- Encloses the fog unit behind a robot's body and carries the charging contacts. Datum: floor under the robot's middle; y rearward.
- Body: its back wall has an opening 311 wide, z 326.5 to 906.5, corners R35.5. The wall is curved: round the opening it stands from y 198, at the upper sides, to y 280, in the middle of the lower edge. The pod enters it to y 196.
- Shelf flanges: rear faces at y 407, M4 at (x ±90, z 385), (±90, 731) and (±30, 731).
- Inside: chamber flange 234 wide, to y 402.
- Mast: 68 diameter, upright at y 320, through the roof.
- On the back: contacts at x ±50, z 470, each with screws 56 apart and a central terminal nut; 22 mm key switch at z 620; sensors 95 × 17 at z 414 and 540; sensors 42 × 21 at (±95, 575); a lead at (−100, 360).
- The fog fan draws air between z 847 and 877.
- Chlorine mist; docking push. Comes off for service.
- 150 a year; tools under 8,000 dollars.

It is a deep tray, open to the front, so one vacuum-formed piece of ABS does the job. The 3 mm drawn is the finished wall: the tray has about 2.9 times the area of its mouth, so 3 mm sheet would thin to about 1 mm on average. It takes sheet of about 9 mm, and a plug that pushes it into the tool and spreads it evenly. It starts 308 mm wide, 1.5 mm a side less than the body's opening, and narrows by 3 degrees a side to release from the tool. The body's wall stands behind that start, so the gap at the wall is wider: from 1.6 mm at the upper sides to 5.9 mm in the middle of the lower edge. Its depth of 214 mm ends at y 410, so the inside of the back lies on the shelf flanges, and the docking push goes into the frame.

Everything on the back is routed in one set-up. Three slots of 150 × 7 mm let in the fan's air. Each contact has a 16 mm hole at its middle, so that the terminal nut bears on the copper and not on plastic, which would creep and loosen a joint that carries current. The sensors' openings are 0.1 mm larger all round.

The mast gets a 70 mm hole, routed from above in a second set-up.

CAD program (CadQuery, mm):

```python
"""Pod."""

import math
import cadquery as cq

SIDES = (-1, 1)
WALL = 3  # every vacuum-formed cover
DRAFT = 3
SONAR_PORT = (42, 21)
SENSOR_SLOT = (95, 17)
PORT_PLAY = 0.1
PANEL_HOLE = 22.3
POD_W, POD_Z0, POD_Z1, POD_Y0, POD_Y1, POD_R, POD_EDGE = 308, 328, 905, 196, 410, 34, 15
MAST_Y = 320
MAST_D = 68
SHELF_T = 3
LEAD_HOLE = 12
MID_Z, UPPER_Z = 366, 753  # the tops of the two shelves
KEY_Z = 620
CONTACTS = ((-50, 470), (50, 470))
CONTACT_PITCH = 56
POD_SCREW_X = (-90, 90, -30, 30)
TERMINAL_HOLE = 16  # in the pod: a terminal's nut bears on the copper of its contact, not on plastic
DOCK_Z = 540
REAR_RANGER_Z = 414
REAR_SONARS = ((-95, 575), (95, 575))
REAR_EDGE_LEAD = (-100, 360)
VENT, VENT_Z = (150, 7), (851, 862, 873)  # the fog fan's intake


def slope(degrees):
    return math.tan(math.radians(degrees))


def pod_form(inset=0.0):
    outline = (
        cq.Sketch()
        .rect(POD_Z1 - POD_Z0 - 2 * inset, POD_W - 2 * inset)
        .vertices()
        .fillet(POD_R - inset)
    )
    return (
        cq.Workplane("ZX", origin=(0, POD_Y0, (POD_Z0 + POD_Z1) / 2))
        .placeSketch(outline)
        .extrude(POD_Y1 - inset - POD_Y0, taper=DRAFT)
        .faces(">Y")
        .edges()
        .fillet(POD_EDGE - inset)
    )


def pod_vents():
    return (
        cq.Workplane("XZ", origin=(0, POD_Y1, 0))
        .pushPoints([(0, z) for z in VENT_Z])
        .rect(*VENT)
        .extrude(2 * WALL, both=True)
        .edges("|Y")
        .fillet(VENT[1] / 2 - 0.1)
    )


def ports(size, points, play=PORT_PLAY):
    """Round-ended sensor ports, seen from the front."""
    return (
        cq.Workplane("XZ", origin=(0, POD_Y1, 0))
        .pushPoints(points)
        .slot2D(size[0] + 2 * play, size[1] + 2 * play)
        .extrude(2 * WALL, both=True)
    )


def discs(d, points):
    return (
        cq.Workplane("XZ", origin=(0, POD_Y1, 0))
        .pushPoints(points)
        .circle(d / 2)
        .extrude(2 * WALL, both=True)
    )


COLLAR_Z = POD_Z1 - (MAST_Y - POD_Y0) * slope(DRAFT)
POD_SCREWS = [(x, MID_Z + 19) for x in POD_SCREW_X[:2]] + [(x, UPPER_Z - SHELF_T - 19) for x in POD_SCREW_X]
CONTACT_SCREWS = [(x, z + s * CONTACT_PITCH / 2) for s in SIDES for x, z in CONTACTS]

pod = (
    pod_form()
    .cut(pod_form(WALL))
    .cut(pod_vents())
    .cut(discs(PANEL_HOLE, [(0, KEY_Z)]))  # key switch
    .cut(ports(SENSOR_SLOT, [(0, DOCK_Z), (0, REAR_RANGER_Z)]))  # docking receiver, floor ranger
    .cut(ports(SONAR_PORT, REAR_SONARS))
    .cut(discs(LEAD_HOLE - 2, [REAR_EDGE_LEAD]))
    .cut(discs(4.5, POD_SCREWS + CONTACT_SCREWS))
    .cut(discs(TERMINAL_HOLE, CONTACTS))
    .cut(
        cq.Workplane("XY", origin=(0, MAST_Y, COLLAR_Z))
        .circle(MAST_D / 2 + 1)
        .extrude(20, both=True)
    )
)

result = pod
```
